At the end of a robot arm, tools are bolted to an ISO 9409-1-50-4-M6 face: four M6 on a 50 mm circle, a 31.5 mm centring bore and a 6 mm dowel. This part provides that face. Behind it the last joint's spigot enters, 89.9 mm across and 8.6 mm long, with twelve radial M3 threads 4 mm from its end and a 3 mm pin that stands 2 mm out and sets the angle. The joint's housing starts 1 mm beyond the flange's mouth; a recess in it round the spigot, 99 mm across and 3 mm deep, leaves room for a lip. A silicone band 8.5 mm wide, on a seat of 98 mm, hides the screws.

Between face and spigot a round circuit board of 76 mm needs a chamber about 12 mm deep. Its three holes lie at 33.5 mm radius, at 0, 110 and 250°, and its leads go out through the centring bore. The joint turns with up to 157 N m, and carton and tools weigh 23.3 kg. Service needs a mark for the axis's zero. The outside should match the joint: 100 mm across, beside a housing of 102 mm. 100 a year.

The flange is a shallow cup: tool face as its floor, board inside, spigot in its mouth. It hangs at the far end of the arm, so it is 6061-T6, turned from bar.

The floor is 9 mm thick, which gives the M6 threads one and a half diameters in aluminium. From there to the spigot the chamber is 13 mm deep and 82 mm across, 3 mm clear of the board all round. Three M3 threads in the floor hold the board.

The socket has a 90 mm bore. Twelve countersunk M3 screws share 157 N m / 0.045 m = 3.5 kN, about 290 N each. The lip runs on 3 mm past the mouth, so their holes don't lie close to an edge. A slot in it takes the pin, so the flange goes on at one angle only.

A 3 mm blind hole in the rim marks zero. A groove 6 mm wide and 1.5 deep runs round the outside.

CAD program (build123d, mm):

```python
"""Tool flange."""

from collections import defaultdict, namedtuple
from types import SimpleNamespace
from build123d import *

LEAD_IN = 0.5
Coupling = namedtuple("Coupling", "d seat spigot depth nose screw length count band")
SMALL_END = Coupling(d=100, seat=98, spigot=90, depth=8, nose=3, screw=3, length=10, count=12, band=1.5)
PIN = 3
PIN_PLAY = 0.1
KEY_FLOOR = -4.5


class JointSize(SimpleNamespace):
    """One size of joint. z runs from the housing's output face (0) to the cap; the branch points along +X."""

    __hash__ = object.__hash__

    def __init__(self, **sizes):
        super().__init__(**sizes)
        self.case_d = self.gear_d + 2 * self.lip
        self.cup_z = self.cross_w + 1
        self.clamp_z = self.cup_z + self.boss_t
        self.spline_z = self.cup_z + self.cup_depth
        self.plate_z = self.spline_z + self.gear_w
        self.wave_top = self.plate_z - 0.5
        self.hub_z = min(self.spline_z - 2, self.wave_top - WAVE_WEB - self.wave_screw - 0.5 - self.tube_seal[2])
        self.carrier_z = self.plate_z + self.plate_t
        self.ledge_z = self.carrier_z + self.flange_t
        self.ledge_top = self.ledge_z + self.ledge_t
        self.tie_z = self.ledge_z - 0.5 - self.tie_screw[1]
        self.front_z = self.plate_z + self.seal_w + 1 + SPRING_ROOM
        self.stack_z = self.front_z + self.front[2] + self.collar
        self.back_z = self.stack_z + self.stack + self.overhang + 1
        self.rear_z = self.back_z + self.shoulder
        self.brake_z = self.rear_z + self.rear[2]
        self.ring_z = self.brake_z + self.brake_w + 0.5
        self.output_ring_z = self.ring_z + CODE_T + 1
        self.reader_z = self.output_ring_z + CODE_T + 0.5
        self.board_z = self.reader_z + 7
        self.boss_z = self.board_z + BOARD_T + self.cap_post
        self.lead_r = (self.motor_d + self.air_d) / 4 + 1
        self.rated = round(self.torque * self.ratio * GEAR_YIELD)  # up to the motor's rated speed; above it the field is weakened


BOARD_T, GEAR_YIELD = 1.6, 0.75
WAVE_WEB = 6
SPRING_ROOM = 1
CODE_T = 3.5
SMALL = JointSize(
    name="Small", d=102, wall=4.5, axis=64, branch=67, height=138, rim=97, slope=24, crown=13, blend=6, end=SMALL_END,
    gear=25, ratio=100, gear_d=85, gear_w=10, teeth_d=63.5, cup_depth=22, bolt_pcd=75, bolt=4, bolt_l=60, lip=2.5,
    boss_d=40, boss_bore=20, boss_t=4, boss_pcd=30, cup_screw=5, cup_screw_l=30, clamp_t=7, web=5,
    cross_bore=42, cross_pitch=60, cross_w=13, roller=4, ring_pcd=49, ring_screw=3, ring_screw_l=12, ring_screws=8,
    plate_t=4, flange_t=6, ledge_t=9, seal_w=4, front=(30, 37, 4), rear=(25, 32, 4), collar=1, shoulder=2, groove=24.2, spring=(36.6, 33.8, 0.35, 5),
    motor_d=60, air_d=42, rotor_bore=33, stack=16, overhang=4, can_d=65, lead_hole=5.5,
    shaft_bore=17, wave_bore=20, wave_pcd=25, wave_screw=2.5, wave_screw_l=10, tube_d=15, tube_wall=1,
    tube_seal=(16, 32, 7), output_seal=(60, 66, 3), tie_screw=(3, 50), cup_pin=(3, 16),
    brake_d=45, brake_w=14, hub_bore=23, hub_flats=21, post_r=26, code_bore=20, code_d=40,
    cap_post=10, arch=0, notch=32, notch_w=22, ledge_d=85, bar=None,
    sockets=dict(branch=(15, 0), shaft=(-34.5, 0), motor=(0, 22), encoder=(-7, -22), thermistor=(3, -22), brake=(11, -22)), signals={},
    torque=0.8, rpm=3000, holds=1.2, peak=157, speed=180, phase_amps=5, motor_plug="lying VH", motor_pins="W W V V U U", motor_wire="AWG22")
TOOL_H, TOOL_FLOOR = 30, 9
ISO_PCD, ISO_BORE, ISO_ANGLES = 50, 31.5, (45, 135, 225, 315)  # ISO 9409-1-50-4-M6, with its 6 mm dowel hole
TOOL_POST_R = 33.5
TOOL_POST_ANGLES = (0, 110, 250)
Bore = namedtuple("Bore", "at d depth tap sink blind", defaults=(False, 0, False))  # at: on the face, its z out of the metal
PITCH = {2: 0.4, 2.5: 0.45, 3: 0.5, 4: 0.7, 5: 0.8, 6: 1, 8: 1.25, 10: 1.5, 12: 1.75}
CLEAR = {2.5: 2.9, 3: 3.4, 4: 4.5, 5: 5.5, 6: 6.6, 8: 9, 10: 11, 12: 14}
FLIP = Rot(180, 0, 0)


def around(radius, angles, z, down=False):
    """Places on a circle; angles is a list, or a count of even steps."""
    angles = [360 * k / angles for k in range(angles)] if isinstance(angles, int) else angles
    return [Rot(0, 0, a) * Pos(radius, 0, z) * (FLIP if down else Rot()) for a in angles]


def half_section(profile):
    """The half section of a turned piece from corners (diameter, z), (diameter, z, chamfer) or (diameter, z, 0, radius)."""
    with BuildSketch() as section:
        with BuildLine():
            Polyline(*[(p[0] / 2, p[1]) for p in profile], close=True)
        make_face()
        for d, z, *edge in profile:
            if edge:
                corner = section.vertices().sort_by_distance((d / 2, z, 0))[0]
                chamfer(corner, edge[0]) if edge[0] else fillet(corner, edge[1])
    return section.sketch.face()


def turn(profile, at=Pos(), mode=Mode.ADD):
    revolve(at * (Plane.XZ * half_section(profile)), Axis.Z.located(at), mode=mode)


def ring(outer, inner, z0, z1, at=Pos(), mode=Mode.ADD):
    turn([(inner, z0), (outer, z0), (outer, z1), (inner, z1)], at, mode)


def block(x, y, z, mode=Mode.ADD):
    """A box between the pairs x, y and z."""
    with Locations((sum(x) / 2, sum(y) / 2, sum(z) / 2)):
        Box(*(abs(b - a) for a, b in (x, y, z)), mode=mode)


def drill(bores):
    """Plain, countersunk and tapped holes; under a blind thread the tap drill goes three pitches on."""
    kinds = defaultdict(list)
    for bore in bores:
        kinds[bore[1:]].append(bore.at)
    for (d, depth, tap, sink, blind), places in kinds.items():
        mouth = [(0, 1.2), (sink + 2.4, 1.2), (d, (d - sink) / 2)] if sink else [(0, 0), (d, 0)]
        floor = [(0, -depth - 0.3 * d * blind)]
        if blind and tap:
            core, end = d - PITCH[d], depth + 3 * PITCH[d]
            floor = [(core, -depth), (core, -end), (0, -end - 0.3 * core)]
        cutter = turned([*mouth, (d, -depth), *floor])
        with Locations(*places):
            add(cutter, mode=Mode.SUBTRACT)


def turned(profile, bores=()):
    with BuildPart() as piece:
        turn(profile)
        drill(bores)
    return piece.part


def radial(end, d, z):
    """The places of a coupling's screws on the diameter d."""
    return [Rot(0, 0, 360 * (k + 0.5) / end.count) * Pos(d / 2, 0, z) * Rot(0, 90, 0) for k in range(end.count)]


def socket_bores(end, at):
    wall = (end.seat - end.spigot) / 2
    return [Bore(at * p, CLEAR[end.screw], wall + 0.5, sink=2.24 * end.screw + 0.4) for p in radial(end, end.seat, -end.depth / 2)]


def cut_key_slot(end, at):
    with Locations(at):
        block((end.spigot / 2 - 1, end.seat / 2 + 1), (-(PIN + PIN_PLAY) / 2, (PIN + PIN_PLAY) / 2), (KEY_FLOOR, end.nose), Mode.SUBTRACT)


def socket_corners(end, z, d):
    """A coupling's socket on a turned piece d across, from the band's shoulder to the floor of the bore."""
    return [(d, z - end.depth), (end.seat, z - end.depth), (end.seat, z + end.nose), (end.spigot, z + end.nose, LEAD_IN), (end.spigot, z - end.depth)]


def tool_flange_profile():
    neck = SMALL_END.spigot - 8
    return [(ISO_BORE, 0, LEAD_IN), (SMALL_END.d, 0, 1), *socket_corners(SMALL_END, TOOL_H, SMALL_END.d),
            (neck, TOOL_H - SMALL_END.depth), (neck, TOOL_FLOOR), (ISO_BORE, TOOL_FLOOR, LEAD_IN)]


TOOL_GROOVE = (97, 12, 18)  # the dark groove round the flange: diameter, from, to
TOOL_MARK = 300  # the angle of the small hole in its rim, by which the last axis is set to zero


def tool_flange_bores():
    return ([Bore(p, 6, TOOL_FLOOR, tap=True) for p in around(ISO_PCD / 2, ISO_ANGLES, 0, down=True)]
            + [Bore(p, 6, TOOL_FLOOR) for p in around(ISO_PCD / 2, (180,), 0, down=True)]
            + [Bore(p, 3, TOOL_FLOOR, tap=True) for p in around(TOOL_POST_R, TOOL_POST_ANGLES, 0, down=True)]
            + [Bore(p * Rot(0, 90, 0), 3, 4, blind=True) for p in around(SMALL_END.d / 2, [TOOL_MARK], TOOL_GROOVE[1] / 2)]
            + socket_bores(SMALL_END, Pos(0, 0, TOOL_H)))


with BuildPart() as flange:
    turn(tool_flange_profile())
    ring(SMALL.d, *TOOL_GROOVE, mode=Mode.SUBTRACT)
    cut_key_slot(SMALL_END, Pos(0, 0, TOOL_H))
    drill(tool_flange_bores())

result = flange.part
```
